A toothed belt drives the table of a glue robot. This slide holds the belt's idler under the guide bed and must be adjustable from above the bed, because the base below is closed. Datum: the idler's axis where it meets the bed's underside; distances run forward and up.

- The idler's axle screws in at the datum with an M6 thread, 7 mm of it usable.
- Belt pull on the axle: up to 320 N, 17 mm above the datum.
- Two M4 clamp screws come down through slots in the bed, 18 and 32 mm behind the axis.
- The bed is 5 mm thick here. Its window, 19 long and 26 wide with 3 mm corners, is centred 22 mm ahead.
- An M4 jack screw pulls forward, 10 mm above the datum; its lug begins 32 mm ahead.
- Shift: 3 mm each way.
- Room below the bed: 30 mm wide, 11 mm deep.

Make 500 a year.

The pull has to get from above the bed to an axle rooted below it, so the slide grows a post through the window. It is one piece of 6061-T6 flat bar, 20 mm wide and 68 mm long, milled down to 10 mm beside the post.

The post is 12 mm long. With 6 mm of total shift it sweeps 18 mm of the 19 mm window. It rises 15 mm, which puts the jack's thread 5 mm below its top, and that thread runs through all 12 mm.

The 10 mm body leaves 1 mm of room below and gives the axle's M6 thread full depth. The belt tips the slide with 320 × 17 = 5.4 N m. The two clamp screws behind the axle hold it flat against the bed, so the jack only has to pull.

CAD program (OpenSCAD, mm):

```openscad
// Y tensioner. Its post reaches up through the bed, so that the jack screw is
// turned from the front. For that the end plates at both ends of the bed come
// off, and the cover over the bed is slid back from the two clamp screws.

$fn = 96;
eps = 0.01;

WEB_BACK = -8;
WEB_FRONT = -3;
TENSIONER_X = [-40, 18];
TENSIONER_W = 20;
TENSIONER_T = 10;
TENSIONER_SCREWS = [-32, -18];
POST_X = [16, 28];

POST_TOP = WEB_FRONT + TENSIONER_T - WEB_BACK;

module block(x0, x1, y0, y1, z0, z1) {
    translate([x0, y0, z0])
        cube([x1 - x0, y1 - y0, z1 - z0]);
}

// Through hole that opens toward +z.
module drilled(d, deep) {
    translate([0, 0, -deep - eps])
        cylinder(d = d, h = deep + 2 * eps);
}

difference() {
    union() {
        block(TENSIONER_X[0], POST_X[1], -TENSIONER_W / 2, TENSIONER_W / 2, -TENSIONER_T, 0);
        block(POST_X[0], POST_X[1], -TENSIONER_W / 2, TENSIONER_W / 2, -TENSIONER_T, POST_TOP);
    }

    drilled(6, TENSIONER_T);

    for (x = TENSIONER_SCREWS)
        translate([x, 0, 0])
            drilled(4, TENSIONER_T);

    translate([POST_X[1], 0, POST_TOP - TENSIONER_T / 2])
        rotate([0, 90, 0])
            drilled(4, POST_X[1] - POST_X[0]);
}
```
